- Two of these, identical, close round a seam between two links of a robot arm and draw their flanges together.
- From the seam, each flange has a rim of 61 mm radius that ends 2.8 mm away. Its back then slopes at 30° to a neck of 57.5 mm radius, 4.8 mm from the seam.
- Teeth at 58 mm radius carry the torque, up to 790 N m, and wedge the seam open with their 30° flanks. The pair must keep it shut, also under a tilting moment of 340 N m. Where a brake's axis lies across the seam, as the shoulder's does at the arm's foot and the base's at the next seam, the brake can instead tilt the seam with up to 790 N m before it slips, while the teeth carry up to 330 N m.
- Room: between the links' shoulders, 7.5 mm each side of the seam. Where the seam belongs to a turning joint, a 0.5 mm slide ring lies on one shoulder and leaves 7 mm on that side. A rubber ring is stretched over the pair afterwards, with its bore at 72 mm radius, and nothing may stick out into it.
- It is opened at a depot with a hex key, from outside, and reused.
- 6,000 a year.

Tilt opens the seam with 2 × 340 / 0.0595 = 11.4 kN, and the teeth add 790 / 0.058 × 1.26 = 17 kN at a friction of 0.15. When a brake whose axis lies across the seam slips, the seam needs more: 2 × 790 / 0.0595 = 26.6 kN for the tilt and 330 / 0.058 × 1.26 = 7 kN for the teeth, 34 kN in all. Two M5 screws of class 12.9 at about 10 kN each give roughly 39 kN on 30° flanks. Friction round the ring, also at 0.15, lets the pull fade over the quarter turn from each screw and leaves 39 × 0.83 = 32 kN. That holds the 28 kN but misses the 34 kN. So the V groove's flanks must be coated with molybdenum disulphide paste at each fitting, and the teeth kept free of it. At a friction of 0.1 the screws give 43.7 kN, and 43.7 × 0.88 = 38 kN is left. A test must prove the margin.

The section is turned as a full ring in 7075-T6, 13.4 mm wide and 72 mm in radius, with the V groove inside. A 3 mm slit makes the pair, so both halves come from one piece and have room to close. The groove's floor, at 61.3 mm, clears the rims, so only the flanks touch.

Each half has a 5.5 mm hole at one end and an M5 thread at the other, which makes the halves alike. The screws lie tangentially, 66.5 mm from the axis, and an M5 × 20 gets 11.5 mm of thread. Slots open outward for the heads, which stay just inside the 72 mm radius.

The part in build123d (millimetres):

```python
"""Shoulder half clamp."""

from dataclasses import dataclass
from math import acos, pi, radians, sin, sqrt, tan
from build123d import *

UPPER_OFFSET = 176  # sideways from the base axis
WALL = 4
LEAD = 0.5  # lead-in chamfer
EDGE = 0.3
PORT_STEP = 0.8  # a side port's radius is so much under its housing's
RING_WALL = 2
CLEARANCE = {2: 2.4, 3: 3.4, 4: 4.5, 5: 5.5, 6: 6.6, 8: 8.5, 10: 11}
PITCH = {2: 0.4, 3: 0.5, 4: 0.7, 5: 0.8, 6: 1, 8: 1.25, 10: 1.5}
GEAR_RATIO, GEAR_EFFICIENCY = 101, 0.8
MOTOR_EMF = 30.5  # volts between phases at top speed, of the 34 that a 48 V bridge gives
GEAR_SCREWS = 12
END_TURN = 5
BEARING_W = 7
TUBE_SEAL_W = 5
BRAKE_AT, WASHER_T, STAR_T = 10.5, 1, 2
DISC_AT = BRAKE_AT + 2 * WASHER_T + STAR_T
FLANK = 30
RIM_T, CLAMP_SLIT = 2.8, 3
SPIGOT_R = 41


@dataclass(frozen=True)
class Shaft:
    """The motor shaft's diameters, and what sits on its rear end"""
    name: str
    bore: float
    tube: float
    passage: float
    front: tuple  # bearing: name, bore, outside
    rear: tuple
    steady: tuple  # bearing between the encoder rings, with its width
    preload: int  # newtons, more than the gear's thrust
    seal: float
    tube_seal: float
    rotor: float
    brake: float
    groove: float
    clip_t: float
    cam_screw: tuple
    pin_r: float
    board_r: float
    board_screw_r: float
    output_poles: tuple  # reader, pole pairs of the master track, length of a pair
    motor_poles: tuple
    sockets: tuple  # on the board: power from the wire tube, all from the port, to the motor, data and earth from the wire tube

    cam_screw_r = property(lambda s: (s.bore + s.front[1]) / 4)
    output_track = property(lambda s: s.output_poles[1] * s.output_poles[2] / (2 * pi))
    motor_track = property(lambda s: s.motor_poles[1] * s.motor_poles[2] / (2 * pi))
    motor_ring_r = property(lambda s: round(s.motor_track + 1.5))
    board_flat = property(lambda s: s.board_r - 3.5)
    flats = property(lambda s: s.groove - 0.2)
    friction_d = property(lambda s: s.brake + 14)


LARGE = Shaft("Large", bore=23, tube=22, passage=19, front=("6807", 35, 47), rear=("6806", 30, 42), steady=("6707", 35, 44, 5), preload=260, seal=42, tube_seal=40,
              rotor=40, brake=28, groove=26.6, clip_t=1.5, cam_screw=(3, 10), pin_r=29, board_r=46, board_screw_r=39,
              output_poles=("iC-MU150", 32, 3), motor_poles=("AS5304", 38, 4), sockets=((-3, -35), (28, 20), (37.5, -12.5), (-13, -34)))


@dataclass(frozen=True)
class Joint:
    """One size of joint module. Its origin is where its axis meets the side port's; the cap lies toward +z, the port toward +x."""
    name: str
    radius: float
    out: float  # origin to the output's seam
    port: float  # origin to the port's seam
    band: float  # width of the flat ring
    blend: tuple  # of the port into the barrel: at the crotch, and more toward the flanks
    rim: tuple  # the cap's seat: height on the axis, slant
    cap: tuple  # top, crown, corner radius
    pillar_r: float  # of the cap's screws
    pillars: tuple  # angle of each, and the length of the pillar under it
    plate_angles: tuple
    gear_phase: float
    shaft: Shaft
    gear: int
    gear_face: float
    gear_d: float
    gear_pcd: float
    spline_d: float
    spline_pcd: float
    spline_w: float
    cross_w: float
    brim: float
    pitch_d: float
    screw: int
    gear_screw: int
    output_screw: int
    flange_t: float
    seal_w: float
    stator: tuple  # outside, bore, stack
    clamp: tuple  # radius of the V rim, radius of the screws, seat of their heads, their length
    disc: tuple  # the brake's spring: strip, height of its cone, fitted height
    grams: tuple  # stator, rotor, and the gear's five parts
    drive: tuple  # N m without end and at the controller's limit, degrees a second

    front = property(lambda j: j.band / 2 - j.out)
    cross_at = property(lambda j: j.gear_face + j.spline_w + 1)
    shoulder = property(lambda j: j.cross_at + j.cross_w + j.brim)
    floor = property(lambda j: j.cross_at + j.gear_screw)
    stack_at = property(lambda j: j.shoulder + BEARING_W + 1.5 + END_TURN)
    seat = property(lambda j: j.stack_at + j.stator[2] + END_TURN + 0.5)
    nose = property(lambda j: j.gear_face + TUBE_SEAL_W + 8)
    sleeve_r = property(lambda j: j.stator[0] / 2 + WALL)
    plate_screw_r = property(lambda j: j.stator[0] / 2 + 3.5)
    neck_r = property(lambda j: j.spline_d / 2 + 2.5)
    race_r = property(lambda j: (j.gear_pcd + j.spline_pcd) / 4)
    port_r = property(lambda j: j.radius - PORT_STEP)
    port_web = property(lambda j: 7 if j.clamp else 5)  # takes the arm's moment from the flange's neck to the wall
    port_bore = property(lambda j: j.neck_r - 6 if j.clamp else SPIGOT_R - 8)
    clamp_r = property(lambda j: j.radius - RING_WALL)
    gear_angles = property(lambda j: spaced(GEAR_SCREWS, j.gear_phase))
    pillar_angles = property(lambda j: [angle for angle, _ in j.pillars])
    clip_at = property(lambda j: DISC_AT + j.disc[2])
    motor_torque = property(lambda j: j.drive[0] / GEAR_RATIO / GEAR_EFFICIENCY)
    motor_amps = property(lambda j: round(j.motor_torque * radians(j.drive[2]) * GEAR_RATIO / sqrt(3) / MOTOR_EMF, 1))


SHOULDER = Joint("Shoulder", radius=74, out=88, port=UPPER_OFFSET - 88, band=15, blend=(2, 20), rim=(54.5, 16), cap=(86, 3, 13), pillar_r=66,
                 pillars=((30, 60), (90, 55), (150, 50), (210, 50), (270, 55), (330, 60)), plate_angles=(30, 150, 210, 330), gear_phase=15,
                 shaft=LARGE, gear=32, gear_face=-76, gear_d=142, gear_pcd=132, spline_d=110, spline_pcd=100, spline_w=14, cross_w=23.4,
                 brim=3.6, pitch_d=81.3, screw=5, gear_screw=40, output_screw=25, flange_t=5, seal_w=6, stator=(94, 58, 34), clamp=(61, 66.5, 7, 20),
                 disc=(0.75, 1.15, 1.1), grams=(1150, 330, 230, 450, 480, 960, 980), drive=(280, 330, 120))


def spaced(count, first=0):
    return [first + k * 360 / count for k in range(count)]


def eased(points):
    """A closed outline's corners as (start, middle of the arc or None, end). A third number rounds a corner, or chamfers it if negative."""
    out = []
    for before, corner, after in zip([points[-1], *points], points, [*points[1:], points[0]]):
        at, size = Vector(corner[:2]), corner[2] if len(corner) > 2 else 0
        u, v = (Vector(before[:2]) - at).normalized(), (Vector(after[:2]) - at).normalized()
        half = acos(min(1, max(-1, u.dot(v)))) / 2
        leg = size / tan(half) if size > 0 else -size
        middle = at + (u + v).normalized() * (size / sin(half) - size) if size > 0 else None
        out.append((at + u * leg, middle, at + v * leg))
    return out


def outline(points, plane=Plane.XZ):
    corners = eased(points)
    with BuildSketch(plane) as sketch:
        with BuildLine():
            for (start, middle, end), following in zip(corners, [*corners[1:], corners[0]]):
                if middle is not None:
                    ThreePointArc(start, middle, end)
                elif (end - start).length > 1e-6:
                    Line(start, end)
                if (following[0] - end).length > 1e-6:
                    Line(end, following[0])
        make_face()
    return sketch.sketch


def turned(profile):
    with BuildPart() as part:
        revolve(outline(profile), Axis.Z)
    return part.part


def blind_thread(d, depth):
    """A tapped hole down from z = 0, with the tap drill's run-out under it."""
    core, end = (d - PITCH[d]) / 2, depth + 2 * PITCH[d]
    return turned([(0, 0), (d / 2, 0), (d / 2, -depth), (core, -depth), (core, -end), (0, -end - core * tan(radians(20)))])


def clamp_profile(j):
    half, bore, bottom = j.band / 2 - 0.8, j.neck_r + 0.5, j.clamp[0] + 0.3
    mouth, root = (RIM_T + (j.clamp[0] - r) * tan(radians(FLANK)) for r in (bore, bottom))
    return [(bore, -half, -EDGE), (j.clamp_r, -half, -LEAD), (j.clamp_r, half, -LEAD), (bore, half, -EDGE), (bore, mouth), (bottom, root), (bottom, -root), (bore, -mouth)]


j = SHOULDER

_, screw_r, head_seat, length = j.clamp
with BuildPart() as clamp:
    revolve(outline(clamp_profile(j)), Axis.Z)
    split(bisect_by=Plane.ZX.offset(CLAMP_SLIT / 2))
    with Locations(Plane.ZX):
        with Locations((0, screw_r)):
            Hole(CLEARANCE[j.screw] / 2)
    with BuildSketch(Plane.ZX.offset(head_seat)):
        with Locations((0, screw_r + 5)):
            SlotCenterToCenter(10, j.screw + 4, rotation=90)
    extrude(amount=j.radius, mode=Mode.SUBTRACT)
    add(Pos(-screw_r, CLAMP_SLIT / 2, 0) * Rot(90, 0, 0) * blind_thread(j.screw, length - head_seat), mode=Mode.SUBTRACT)

result = clamp.part
```
